- One of two folding blades of a 43 x 14 inch drone propeller, clockwise from above; 6,000 a year.
- Datum: the pivot, at the root's mid-height. The rotor's axis is 40.5 mm inboard, the tip 505 mm outboard.
- The root turns between two washers, 26 mm across, whose faces are 13 mm apart. A stop stands 16.2 mm inboard.
- A steel sleeve, 11.96 mm across, passes the pivot. It must bear only on a metal eye inside the root: 5 mm thick, 24 mm across, with a 30 mm tang.
- A core of the same plastic, up to 4.2 mm thick, fills the middle of sections over 4.2 mm. This part encloses eye and core.
- At 3,700 rpm: 6.1 kN of pull and 186 N of lift.
- The moulding shop takes walls up to 4.5 mm.
- Rain, sun, crop spray.

Core and eye take up the thick places, so this shot is a skin. It is 4 mm thick over the eye's faces, 3.3 mm round its ring, and no more than 4.5 mm round the tang and the core's fork. Round 6 mm holes in the tang would be 1.5 mm over the shop's limit, and voids there would weaken the root. So the tang has two slots across the blade, 4 mm wide and 8 mm long, which hold the same 57 mm² of nylon to key the eye against the pull; round 4 mm holes would leave 25 mm². A tang that narrowed from 6 mm outboard of the pivot would leave over 5 mm of skin beside it, so it keeps its 24 mm width as far as 12 mm. The core's fork starts 17 mm outboard of the pivot, close along the tang, and round the tang's end it lies level and 4.2 mm thick as far as 37 mm; if it followed the blade's twist there, the skin would be about 5 mm on one side. The eye's designer is asked for this tang and its slots, and the core's designer for this fork. Glass-filled nylon fuses to a warm core of its own kind. The gate sits behind the eye, so the fibres run round the ring and out along the span.

The root is 13 mm thick, with a radius of 15.3 mm that passes the stop by 0.9 mm. Its pivot holes are 12.4 mm, wider than the eye's bore, so the sleeve touches only metal.

From the shank the blade widens to about 85 mm in plan at a quarter of the propeller's radius, then narrows to a drooped tip. Thickness falls from 10 mm near the root to about 1 mm. The twist gives 14 inches of pitch near three quarters of the radius. Outboard, the trailing edge is 0.8 mm thick.

CAD program (FreeCAD, mm):

```python
"""Blade."""

import FreeCAD as App
import Part
from FreeCAD import Vector
from math import cos, degrees, hypot, pi, radians, sin, sqrt, tan

DRAFT = 1.5
PIVOT_X = 40.5
ROOT_T = 13
ROOT_R = 15.3
FLANK_L = 12
SHANK_L = 37
SLEEVE_D = 12
SHANK_END = (-8, 4)
BLADE_EYE_R, BLADE_EYE_T, TANG_L = 12, 5, 30
TANG_KEYS, TANG_KEY_W, TANG_KEY_L = [(14.5, -0.5), (23.5, -1.5)], 4, 8   # slots across the blade: round holes of that area would be 6 wide, and sink
TANG_PIN, TANG_PIN_D = (8.5, -6.5), 3   # a pin of the mould clocks the eye
CORE_FROM, CORE_EDGE, CORE_T, CORE_SHARE = 4.2, 1.4, 4.2, 0.55   # from its edge it thickens by that share of what the section gains
PIP_D, PIP_TAPER = 3, 10          # pips centre the core in the second mould, and end flush in the skin
PIPS = [(4, 0.3), (8, 0.15), (8, 0.55), (14, 0.3), (20, 0.15), (20, 0.5), (24, 0.3), (28, 0.3)]   # station, share of the chord
BLADE = [(54, -11, 0, 11, 0, 6, 0, 5), (64, -14, 0.2, 14.5, -0.4, 8, 0.5, 5.5), (77, -16.5, 1, 21, -4, 9.5, 2, 4.5),
         (92, -19.5, 2.8, 30.5, -9, 10, 3, 2.4), (108, -22.5, 5, 43, -13.3, 9.4, 3.5, 1.2), (123, -24.5, 6.4, 54.5, -16.5, 8.7, 4, 0.8),
         (137, -25, 7, 61, -17.8, 8.2, 4, 0.8), (152, -25, 7, 59, -16, 7.9, 4, 0.8), (180, -24.5, 6.5, 55, -13.4, 7.3, 4, 0.8),
         (220, -23.5, 5.7, 50, -10.8, 6.7, 4, 0.8), (270, -21.5, 4.3, 45, -8.3, 6, 4, 0.8), (330, -19, 2.9, 39, -6.6, 5.2, 4, 0.8),
         # the outer two fifths and the drooped tip
         (390, -16.5, 1.7, 32.5, -5.5, 4.3, 4, 0.8), (445, -14, 0.5, 27, -4.7, 3.5, 4, 0.8), (487, -11.5, -0.8, 24, -4.9, 2.8, 4, 0.8),
         (516, -8, -2.4, 22, -5.7, 2.3, 3.5, 0.8), (535, -2, -4.5, 20.5, -6.9, 1.7, 3, 0.8), (545.6, 7, -6.4, 19, -7.7, 1.2, 2, 0.8)]
Z_DIR = Vector(0, 0, 1)


def lean(height, angle=DRAFT):
    return height * tan(radians(angle))


def outline(r, length):
    """The rounds of a plan, counterclockwise: centre, radius, and the outward directions where each starts and ends."""
    corners = [Vector(x, y, 0) for x, y in ((0, -r), (FLANK_L, -r), *[(length, y) for y in SHANK_END], (FLANK_L, r), (0, r))]
    normals = []
    for a, b in zip(corners, corners[1:]):
        side = (b - a).normalize()
        normals.append(Vector(side.y, -side.x, 0))
    rounds = [(corner - (n + m) * (4 / (1 + n.dot(m))), 4, n, m) for corner, n, m in zip(corners[1:], normals, normals[1:])]
    return rounds + [(Vector(0, 0, 0), r, normals[-1], normals[0])]


def walled(plan, profile, height):
    """A solid of that height, centred on XY; its wall's profile (x outwards from the plan) runs along the sides and round the corners."""
    faces = []
    for (centre, r, n, m), (next_centre, next_r, _, _) in zip(plan, plan[1:] + plan[:1]):
        start, end = centre + n * r, centre + m * r
        for edge in profile:
            at_start = edge.transformed(App.Placement(start, App.Rotation(Vector(1, 0, 0), n)).toMatrix())
            at_end = edge.transformed(App.Placement(end, App.Rotation(Vector(1, 0, 0), m)).toMatrix())
            faces.append(at_start.revolve(centre, Z_DIR, degrees(n.getAngle(m))))
            faces.append(at_end.extrude(next_centre + m * next_r - end))
    caps = []
    for z in (-height / 2, height / 2):
        rim = [e for f in faces for e in f.Edges if abs(e.BoundBox.ZMin - z) < 0.01 and abs(e.BoundBox.ZMax - z) < 0.01]
        caps.append(Part.Face(Part.Wire(rim)))
    return Part.Solid(Part.Shell(faces + caps))


def turned(profile):
    """A ring from its (radius, height) corners."""
    points = [Vector(r, 0, z) for r, z in profile]
    return Part.Face(Part.makePolygon(points + points[:1])).revolve(Vector(0, 0, 0), Z_DIR, 360)


def peg(d, start, way, length, angle=DRAFT):
    """A drafted round boss or core pin, d across at its start."""
    r = d / 2
    return Part.makeCone(r, r - lean(length, angle), length, Vector(*start), Vector(*way))


def faired(rows, count, columns):
    """Rounds a table of sections off and gives it at even steps, measured in those columns, so that a loft through it doesn't ripple."""
    for _ in range(4):
        cuts = [[a + share * (b - a) for a, b in zip(p, q)] for p, q in zip(rows, rows[1:]) for share in (0.25, 0.75)]
        rows = [rows[0], *cuts[1:-1], rows[-1]]
    run = [0]
    for p, q in zip(rows, rows[1:]):
        run.append(run[-1] + hypot(*[q[c] - p[c] for c in columns]))
    even = []
    for k in range(count):
        at = k * run[-1] / (count - 1)
        i = min(sum(r <= at for r in run), len(run) - 1)
        share = (at - run[i - 1]) / (run[i] - run[i - 1])
        even.append([a + share * (b - a) for a, b in zip(rows[i - 1], rows[i])])
    return even


def on_camber(u, radius, lead_y, lead_z, trail_y, trail_z, thick, camber, edge):
    """The middle and the thickness of a NACA four-digit section, at that share of its chord."""
    lead, chord = Vector(radius - PIVOT_X, lead_y, lead_z), Vector(0, trail_y - lead_y, trail_z - lead_z)
    up = Vector(0, -chord.z, chord.y).normalize()
    arch = camber / 100 * chord.Length * (1 - ((u - 0.4) / (0.4 if u < 0.4 else 0.6)) ** 2)
    return lead + chord * u + up * arch, 10 * thick * (0.2969 * sqrt(u) - 0.126 * u - 0.3516 * u ** 2 + 0.2843 * u ** 3 - 0.1036 * u ** 4) + u * edge


def aerofoil(*station):
    """A section's points: the trailing edge, over the top to the nose, and back underneath."""
    line = [on_camber(1 - cos(k * pi / 20), *station) for k in range(-10, 11)]
    return [middle + Vector(0, 0, thick / 2 * (1 if k < 10 else -1)) for k, (middle, thick) in enumerate(line)]


def even_spline(points):
    """A spline with its points at even parameters, so that those of all sections correspond."""
    curve = Part.BSplineCurve()
    curve.interpolate(Points=points, Parameters=[float(k) for k in range(len(points))])
    return curve.toShape()


def blade_section(points):
    top, under = points[0], points[-1]
    tail = (top + under) * 0.5 + Vector(0, 0.3 * (top - under).Length, 0)
    end = Part.BSplineCurve()
    end.interpolate([under, tail, top])
    return Part.Wire([even_spline(points), end.toShape()])


def blade_pins():
    """What the mould's pins leave free: they hold the eye by its bore and by the hole in its tang."""
    face, skin = BLADE_EYE_T / 2, (ROOT_T - BLADE_EYE_T) / 2
    pins = [peg(SLEEVE_D + 0.4, (0, 0, side * face), (0, 0, side), skin, -1) for side in (-1, 1)]
    pins.append(peg(TANG_PIN_D + 0.4, (*TANG_PIN, -face), (0, 0, -1), skin, -1))
    return pins


def blade_eye_outline():
    return outline(BLADE_EYE_R, TANG_L)


def make_blade_eye():
    """The room of the eye and of the pins through it: only its key slots fill with the blade."""
    face = BLADE_EYE_T / 2
    eye = walled(blade_eye_outline(), [Part.makeLine(Vector(0, 0, -face), Vector(0, 0, face))], BLADE_EYE_T)
    r, reach = TANG_KEY_W / 2, TANG_KEY_L / 2
    keys = []
    for x, y in TANG_KEYS:
        a, b = Vector(x + r, y + reach - r, -face), Vector(x - r, y + reach - r, -face)
        c, d = Vector(x - r, y - reach + r, -face), Vector(x + r, y - reach + r, -face)
        slot = Part.Wire([Part.Arc(a, Vector(x, y + reach, -face), b).toShape(), Part.makeLine(b, c),
                          Part.Arc(c, Vector(x, y - reach, -face), d).toShape(), Part.makeLine(d, a)])
        keys.append(Part.Face(slot).extrude(Vector(0, 0, BLADE_EYE_T)))
    return eye.cut(keys)


def root_outline():
    return outline(ROOT_R, SHANK_L)


def blade_root():
    """Drafted both ways from its middle, with its rims rounded."""
    blend, a = 1.5, radians(DRAFT)
    z = ROOT_T / 2 - blend
    x = -(blend + z * sin(a)) / cos(a)
    profile = []
    for side in (-1, 1):
        foot, middle, top = [Vector(x + blend * cos(t), 0, side * (z + blend * sin(t))) for t in (a, (a + pi / 2) / 2, pi / 2)]
        profile += [Part.makeLine(Vector(0, 0, 0), foot), Part.Arc(foot, middle, top).toShape()]
    return walled(root_outline(), profile, ROOT_T)


def blade_stations():
    return faired(BLADE, 45, (0, 1, 3))


def blade_body():
    """Root and wing, before the eye, the core and the mould's pins are taken out."""
    wing = Part.makeLoft([blade_section(aerofoil(*station)) for station in blade_stations()], True, False, False, 8)
    return blade_root().fuse(wing)


def core_section(station):
    shares = [k / 200 for k in range(181) if on_camber(k / 200, *station)[1] > CORE_FROM]
    line = [on_camber(shares[0] + (shares[-1] - shares[0]) * (k / 6) ** 1.5, *station) for k in range(7)]
    top, under = [[middle + Vector(0, 0, side * min(CORE_EDGE + CORE_SHARE * (thick - CORE_FROM), CORE_T) / 2) for middle, thick in line] for side in (1, -1)]
    return Part.Wire([even_spline(top), Part.makeLine(top[-1], under[-1]), even_spline(under[::-1]), Part.makeLine(under[0], top[0])])


def core_stations():
    return [station for station in blade_stations()[1:] if on_camber(0.3, *station)[1] > CORE_FROM + 0.1]


def core_blank():
    """The core with its pips at full length; its fork straddles the eye's tang."""
    stations = blade_stations()
    core = Part.makeLoft([core_section(station) for station in [stations[0], *core_stations()[::2]]], True, True)
    # In the shank it lies level, so that the skin is as thick above it as below
    room, level = [Part.makeBox(SHANK_L - FLANK_L, SHANK_END[1] - SHANK_END[0], height, Vector(FLANK_L, SHANK_END[0], -height / 2))
                   for height in (ROOT_T, CORE_T)]
    core = core.cut(room).fuse(level)
    fork = [Part.makeLine(Vector(0, 0, 0), Vector(-lean(ROOT_T / 2, -1), 0, side * ROOT_T / 2)) for side in (-1, 1)]
    core = core.cut(walled(blade_eye_outline(), fork, ROOT_T))
    pips = []
    for k, u in PIPS:
        middle, thick = on_camber(u, *stations[k])
        reach = thick / 2 + 1
        tip = PIP_D / 2 - lean(reach, PIP_TAPER)
        pips.append(turned([(0, -reach), (tip, -reach), (PIP_D / 2, 0), (tip, reach), (0, reach)]).translated(middle))
    return core.multiFuse(pips)


blade = blade_body()
blade = blade.cut(core_blank())
blade = blade.cut(make_blade_eye())
blade = blade.cut(blade_pins())

result = blade
Part.show(result)
```
